The brand's name goes on a hobby servo's shoulder, in a flat recess 3.2 x 10.2 mm and 0.1 mm deep with 0.6 mm corner radii. Design the piece that fills it, centred in the recess. It carries no load, but it must stay on a black ABS surface through damp, dust, fingers and the heat of a parked car, and must not stand proud where a thumb could lift it. It is placed by hand on 100,000 servos a year.

A film that the brand can print is enough, since nothing loads it. PET holds its size in damp air, and self-adhesive sheet can be die-cut by the strip.

At 3.0 x 10.0 mm the label has 0.1 mm of gap all round, which gives the assembler some room to place it. The 0.1 mm is film and adhesive together, such as 0.05 mm of PET with 0.05 mm of permanent acrylic adhesive. That fills the recess flush, so the label's edge is sheltered; a 0.1 mm film with adhesive on top of that would stand proud. Corners of 0.5 mm radius follow the recess with the same gap and are harder to lift than square ones.

CAD program (build123d, mm):

```python
"""Label."""

from build123d import *

LABEL_LENGTH = 10.0
LABEL_WIDTH = 3.0
LABEL_THICK = 0.1
LABEL_R = 0.5

with BuildPart() as label:
    with BuildSketch():
        RectangleRounded(LABEL_WIDTH, LABEL_LENGTH, LABEL_R)
    extrude(amount=LABEL_THICK)

result = label.part
```
